Two sprung cage flaps lock an optical module by its side shoulders at x 33.8 mm from the tip, and this part must lift both flaps beyond the shoulders' square faces, which end in a bevel 8.775 off centre, when it is drawn back 2 mm; the module's sides are 9.175 off centre. It runs in side channels from 8.625 off centre outward, between z 1.4 and 7.1 over the lower face; behind the shoulders they deepen to 7.725, and ahead of them a pocket 2.4 high, centred on z 4.25, runs forward to x 26.6, equally deep, and ahead of x 29.8 a wall from 8.325 outward closes it. The channels' upper lip ends at x 56, and from x 69 to the module's end at x 71 their floor lies 8.025 off centre. It crosses over a deck at z 10.8, pushes two springs of 2.5 mm diameter from x 60.4 (5.8 off centre, z 9.35), stops in grooves at x 63 to 68, z 0.4 to 1.4, and takes 30 N from a plastic handle behind x 71.3. We use 200,000 a year.

Only 0.55 mm lies between channel and cage, so this is a folded part of 0.4 mm stainless 304 strip, quarter-hard, from a progressive die. A bridge over the deck joins two arms. Each arm dips 0.9 mm behind the shoulder so that the flap can drop in. A 35° ramp leads up to a short crest, whose rear end 2 mm of travel carries past the shoulder. The arm's narrow tip stays in the closed pocket, so the flap can't splay it.

Lugs 3 mm long in the 5 mm grooves set the travel. At 30 N in all they bear with about 62 MPa. Two catches, 1.3 wide, fold down from the bridge to push the springs. At the rear, ears 4 mm high step inward by 0.6 to leave room for plastic outside them, and two 1.8 mm holes in each key the handle.

The model, in FreeCAD:

```python
"""Release slider."""

import math
import FreeCAD as App
import Part
from FreeCAD import Vector

WIDTH = 18.35
HEIGHT = 8.5
STOP_X = 4.2
SHOULDER_X = STOP_X + 29.6  # latch shoulders
SIDE = WIDTH / 2
SEAM = HEIGHT / 2
PLAY = 0.1
GAP = 0.05
DECK_Z = 10.8
STRIP, STROKE, SLIDE_PLAY = 0.4, 2, 0.2
GROOVE_Z = 1.4
DIP, DIP_X, DIP_ANGLE = 0.9, 38.2, 25  # each arm dips to let a flap of the cage behind the shoulder
CREST_L, TIP_H, RAMP_ANGLE = 1, 2, 35  # its ramp lies in a notch of the shoulder and lifts the flap flush
TUCK_L = STROKE + 1  # its tip runs in a pocket between the shells, so that it can't splay
BRIDGE_X, BRIDGE_END, CATCH_X, CATCH_W = 61, 68.4, 60.4, 1.3
LUG_X, LUG_L, LUG_H = 63, 3, 1  # stop lugs
EAR_X, EAR_END, EAR_IN, EAR_Z, EAR_H, EAR_HOLE, EAR_HOLE_XS = 69.4, 77.4, 0.6, 6.3, 4, 1.8, (72.9, 75.8)
SPRING_Y = 5.8
POCKET_Z = 7.9
ARM_Y = SIDE - GAP - STRIP / 2
BRIDGE_Z = DECK_Z + SLIDE_PLAY
DIP_Y = ARM_Y - DIP
RAMP_X, RAMP_RUN = SHOULDER_X - SLIDE_PLAY, 1 / math.tan(math.radians(RAMP_ANGLE))
CREST_X, DIP_END = RAMP_X - DIP * RAMP_RUN, DIP_X + DIP / math.tan(math.radians(DIP_ANGLE))
TUCK_X = CREST_X - CREST_L - DIP * RAMP_RUN
TIP_X = TUCK_X - TUCK_L
ARM_PATH = [(TIP_X, DIP_Y), (TUCK_X, DIP_Y), (CREST_X - CREST_L, ARM_Y), (CREST_X, ARM_Y), (RAMP_X, DIP_Y), (DIP_X, DIP_Y),
            (DIP_END, ARM_Y), (EAR_X, ARM_Y), (EAR_X + EAR_IN * RAMP_RUN, ARM_Y - EAR_IN), (EAR_END, ARM_Y - EAR_IN)]
CATCH_PATH = [(CATCH_X - STRIP / 2, POCKET_Z + SLIDE_PLAY), (CATCH_X - STRIP / 2, BRIDGE_Z + STRIP / 2),
              (BRIDGE_X, BRIDGE_Z + STRIP / 2)]


def strip(path, width, thickness, r):
    """A strip that is bent along path with the inner radius r and extruded by the vector width."""
    edges = []
    for points in (path, path[::-1]):  # up the left side, back down the right one
        legs = [(b - a).normalize() for a, b in zip(points, points[1:])]
        sides = [width.cross(d).normalize() * (thickness / 2) for d in legs]
        start, end = points[0] + sides[0], points[-1] + sides[-1]
        for i, corner in enumerate(points[1:-1]):
            angle = legs[i].getAngle(legs[i + 1])
            setback = (r + thickness / 2) * math.tan(angle / 2)
            a = corner - legs[i] * setback + sides[i]
            b = corner + legs[i + 1] * setback + sides[i + 1]
            bulge = (b - a).Length / 2 * math.tan(angle / 4)
            middle = (a + b) * 0.5 + (legs[i] - legs[i + 1]).normalize() * bulge
            edges += [Part.LineSegment(start, a), Part.Arc(a, middle, b)]
            start = b
        edges += [Part.LineSegment(start, end), Part.LineSegment(end, points[-1] - sides[-1])]
    return Part.Face(Part.Wire([e.toShape() for e in edges])).extrude(width)


def arm_outline(top):
    """A side of the slider in x and z, from the bridge's bend at top: ear, stop lug, arm and ramp."""
    low, high, wide_x = GROOVE_Z + SLIDE_PLAY, HEIGHT - GROOVE_Z - PLAY, SHOULDER_X + STRIP
    ear_low, ear_high, lug_z = EAR_Z - EAR_H / 2, EAR_Z + EAR_H / 2, GROOVE_Z - LUG_H + SLIDE_PLAY
    tip_low, tip_high = SEAM - TIP_H / 2, SEAM + TIP_H / 2
    return [(BRIDGE_END, top), (BRIDGE_END, ear_high), (EAR_END, ear_high), (EAR_END, ear_low), (BRIDGE_END, ear_low),
            (BRIDGE_END, low), (LUG_X + LUG_L, low), (LUG_X + LUG_L, lug_z), (LUG_X, lug_z), (LUG_X, low),
            (wide_x, low), (wide_x, tip_low), (TIP_X, tip_low), (TIP_X, tip_high), (wide_x, tip_high), (wide_x, high),
            (BRIDGE_X, high), (BRIDGE_X, top)]


bend_z, mid_z = BRIDGE_Z - STRIP, BRIDGE_Z + STRIP / 2

outline = [Vector(x, 0, z) for x, z in arm_outline(bend_z)]
side = Part.Face(Part.makePolygon(outline + outline[:1])).extrude(Vector(0, WIDTH, 0))
corners = [e for e in side.Edges if e.BoundBox.YLength > WIDTH / 2 and e.BoundBox.ZMax < bend_z - STRIP]
side = side.makeFillet(STRIP / 2, corners)
ear_holes = [
    Part.makeCylinder(EAR_HOLE / 2, WIDTH, Vector(x, 0, EAR_Z), Vector(0, 1, 0))
    for x in EAR_HOLE_XS
]
arm = strip([Vector(x, y, 0) for x, y in ARM_PATH], Vector(0, 0, bend_z), STRIP, STRIP)
arm = arm.common(side).cut(ear_holes)

bridge = strip(
    [
        Vector(BRIDGE_X, y, z)
        for y, z in [(-ARM_Y, bend_z - STRIP), (-ARM_Y, mid_z), (ARM_Y, mid_z), (ARM_Y, bend_z - STRIP)]
    ],
    Vector(BRIDGE_END - BRIDGE_X, 0, 0),
    STRIP,
    STRIP,
)

# catches that the springs bear on
catch = strip(
    [Vector(x, -SPRING_Y - CATCH_W / 2, z) for x, z in CATCH_PATH], Vector(0, CATCH_W, 0), STRIP, STRIP
)

result = bridge.multiFuse([
    arm,
    arm.mirror(Vector(0, 0, 0), Vector(0, 1, 0)),
    catch,
    catch.mirror(Vector(0, 0, 0), Vector(0, 1, 0)),
]).removeSplitter()
Part.show(result)
```
